A 3 mm steel wire hangs from the top of a measuring machine and holds up to 31 N. It must hang straight and never bend where it is held, even if the parts around it are slightly out of square. Design the small piece between the wire's nut and its seat.

The seat is an acetal disc, 2.5 mm thick. Its upper side has a cone at 45 degrees, 7 mm across at the top and 4 mm at the bottom. The wire passes down through the middle. Above your piece sits an M3 nut, 5.5 mm across flats.

The movement is a slow tilt of a degree or so, without lubrication, for years. Each machine has one; we build 60 a year.

A ball in a cone lets the wire find its own direction, so this is a half ball with a flat top for the nut.

Its diameter comes from the cone. At 45 degrees a ball touches along a ring 0.71 times its own diameter. An 8 mm ball touches at 5.7 mm, near the middle of the cone's 4 to 7 mm. A 5 mm ball would drop to the lower edge, and a 10 mm ball would ride on the upper one.

A cylindrical band 0.5 mm high above the half ball gives the flat a firm rim. The bore is 3.1 mm, which passes the wire freely with 0.1 mm of play.

Phosphor bronze slides dry on acetal and doesn't rust. The piece is turned, drilled and parted off the bar in one setting, so the bore is true to the ball.

The model, in CadQuery:

```python
"""Wire ball."""

import cadquery as cq

WIRE_BORE = 3.1
WIRE_BALL_D = 8
WIRE_BALL_TOP = 0.5


def make_wire_ball():
    top = cq.Workplane("XY").circle(WIRE_BALL_D / 2).extrude(WIRE_BALL_TOP)
    return (
        cq.Workplane("XY")
        .sphere(WIRE_BALL_D / 2, angle1=-90, angle2=0)
        .union(top)
        .faces(">Z")
        .workplane()
        .hole(WIRE_BORE)
    )


result = make_wire_ball()
```
